- Cover for the wiring window in the side of a robot's turret. The junction block must come out with it, so that leads are plugged in the open.
- Datum: centre of the junction block, x forward, z up.
- Window: x −70 to 58, z −37 to 55, its upper rear corner cut off.
- Turret threads, M5: (−81, 37), (−81, −48), (32, 64), (75, −46). The flat face narrows toward its top at z 81.
- Inside: junction block, 80 x 68 mm, on M4 x 8 screws at (−3, 0) and (31, 0) through a 4 mm base; an M4 earth screw at (−14, 44), its lug on bare metal.
- Outside: a cable bracket with a 4 mm foot on M4 x 8 screws at (42.5, 37.3) and (49.4, 47.2). Allow 50 N at the cable, 77 mm out.
- Through it: an M10 air coupling at (−57, 17).
- Spatter; 1,500 a year.

Nearly everything on this cover is screwed to it from one side or the other, so the sheet itself must hold threads. I take 4 mm S235: M4 gets nearly six turns, and the M4 x 8 screws through 4 mm feet end flush, clear of whatever lies behind.

The plate is laser-cut in one flat piece with seven corners. It follows the window with a land for the four M5 screws, and steps in at the top where the turret's face narrows. It spans x −92 to 86 and z −57 to 76.

Five M4 threads take the block, the earth lug and the bracket. A 10.5 mm hole passes the air coupling. The bracket's threads lie in the upper front corner, close to the screw at (32, 64), so the cable's pull is held near a fixing. It is tapped, tumbled and powder-coated, with the M4 threads plugged and a 16 mm spot round the earth thread masked on the inside, so that the lug lies on bare steel.

The model, in build123d:

```python
"""Side cover, in the turret's coordinates: the junction block's centre is at x 22, z 235, the cover's inner face at y -162, and -Y points outward."""

import math
from collections import namedtuple
from build123d import *

Junction = namedtuple("Junction", "size screws sockets")
CUT = Mode.SUBTRACT
WAYS = {"+X": Vector(1, 0, 0), "-X": Vector(-1, 0, 0), "+Y": Vector(0, 1, 0), "-Y": Vector(0, -1, 0), "+Z": Vector(0, 0, 1), "-Z": Vector(0, 0, -1)}


def polar(radius, angle, u=0, v=0):
    return u + radius * math.cos(math.radians(angle)), v + radius * math.sin(math.radians(angle))


COVER_SHEET = 4
CLEAR = {3: 3.4, 4: 4.5, 5: 5.5, 6: 6.6, 8: 9, 10: 11, 12: 13.5, 16: 18}
CLAMP_FOOT_SCREWS = [(-44, -6), (-44, 6)]
SIDE_CLAMPS, ARM_CLAMPS, BOX_CLAMPS = [(104, 252, -35)], [(-8, 187, 0), (0, 404, 0)], [(142, 136, -25), (144, 205, 28)]  # x, z, turn
SIDE_CLAMP_FEET, ARM_CLAMP_FEET, BOX_CLAMP_FEET = ([polar(v, turn + 90, *polar(u, turn, x, z)) for x, z, turn in clamps for u, v in CLAMP_FOOT_SCREWS]
                                                   for clamps in (SIDE_CLAMPS, ARM_CLAMPS, BOX_CLAMPS))
TURRET_SIDE = -162
SIDE_COVER = [(-70, 178, 8), (108, 178, 14), (108, 288, 8), (62, 311, 8), (-16, 311, 8), (-36, 282, 8), (-70, 282, 6)]
SIDE_SCREWS = [(-59, 272), (-59, 187), (54, 299), (97, 189)]
AIR_OUTLET = (-35, 252)
SIDE_EARTH = (8, 279)
TURRET_JUNCTION = (22, 235)
SLIM_PLUG, POWER_PLUG, EARTH_PLUG, HARNESS_POWER, HARNESS_SIGNALS = (10, 7), (18, 12), (6, 6), (22, 16), (14, 16)
TURRET_BLOCK = Junction((80, 68), [(-3, 0), (31, 0)], {
    "power": (-20, 21, 32, 18), "signals": (-24, 0, 24, 14), "earth": (14, 0, *EARTH_PLUG), "harness power": (22, -23, *HARNESS_POWER), "harness signals": (-4, -23, *HARNESS_SIGNALS),
    "waist power": (-27, -26, *POWER_PLUG), "waist encoder": (-27, -14, *SLIM_PLUG), "shoulder power": (27, 24, *POWER_PLUG), "shoulder encoder": (8, 24, *SLIM_PLUG)})
TURRET_JUNCTION_SCREWS = [(TURRET_JUNCTION[0] + u, TURRET_JUNCTION[1] - v) for u, v in TURRET_BLOCK.screws]


def spot(way, at, u=0, v=0):
    return Vector({"X": (at, u, v), "Y": (u, at, v), "Z": (u, v, at)}[way[1]])


def facing(way, at, u=0, v=0, turn=0):
    """A place whose z points along way and whose x points along u."""
    return Plane(spot(way, at, u, v), x_dir=spot(way, 0, 1, 0), z_dir=WAYS[way]).location * Rot(0, 0, turn)


def corner_points(outline):
    """For each corner of an outline: its point, or the start, middle and end of its arc."""
    for before, (u, v, radius), after in zip([outline[-1], *outline], outline, [*outline[1:], outline[0]]):
        corner = Vector(u, v)
        a, b = (Vector(*before[:2]) - corner).normalized(), (Vector(*after[:2]) - corner).normalized()
        half = math.acos(max(a.dot(b), -1)) / 2
        leg = radius / math.tan(half)
        yield [corner + a * leg, corner + (a + b).normalized() * (radius / math.sin(half) - radius), corner + b * leg] if radius else [corner]


def sketch(way, at, outline):
    """The face inside an outline, looking along way."""
    corners = [[spot(way, at, p.X, p.Y) for p in corner] for corner in corner_points(outline)]
    edges = []
    for corner, following in zip(corners, [*corners[1:], corners[0]]):
        edges += [Edge.make_three_point_arc(*corner)] if len(corner) == 3 else []
        edges.append(Edge.make_line(corner[-1], following[0]))
    face = Face(Wire(edges))
    return face if face.normal_at().dot(WAYS[way]) > 0 else -face


def disc(way, at, d, u=0, v=0):
    return Face(Wire.make_circle(d / 2, Plane(facing(way, at, u, v))))


def holes(way, at, spots, d, depth):
    extrude([disc(way, at, d, *s) for s in spots], -depth, mode=CUT)


def cover_plate(way, at, outline, screws, threads=(), thread=4, thick=COVER_SHEET, screw=5):
    """A flat cover with its screw holes and tapped holes, in the part that is being built."""
    extrude(sketch(way, at, outline), thick)
    extrude([disc(way, at, CLEAR[screw], *s) for s in screws] + [disc(way, at, thread, *s) for s in threads], thick, mode=CUT)


with BuildPart() as cover:
    cover_plate("-Y", TURRET_SIDE, SIDE_COVER, SIDE_SCREWS, [*SIDE_CLAMP_FEET, *TURRET_JUNCTION_SCREWS, SIDE_EARTH])
    holes("-Y", TURRET_SIDE - COVER_SHEET, [AIR_OUTLET], 10.5, COVER_SHEET)

result = cover.part
```
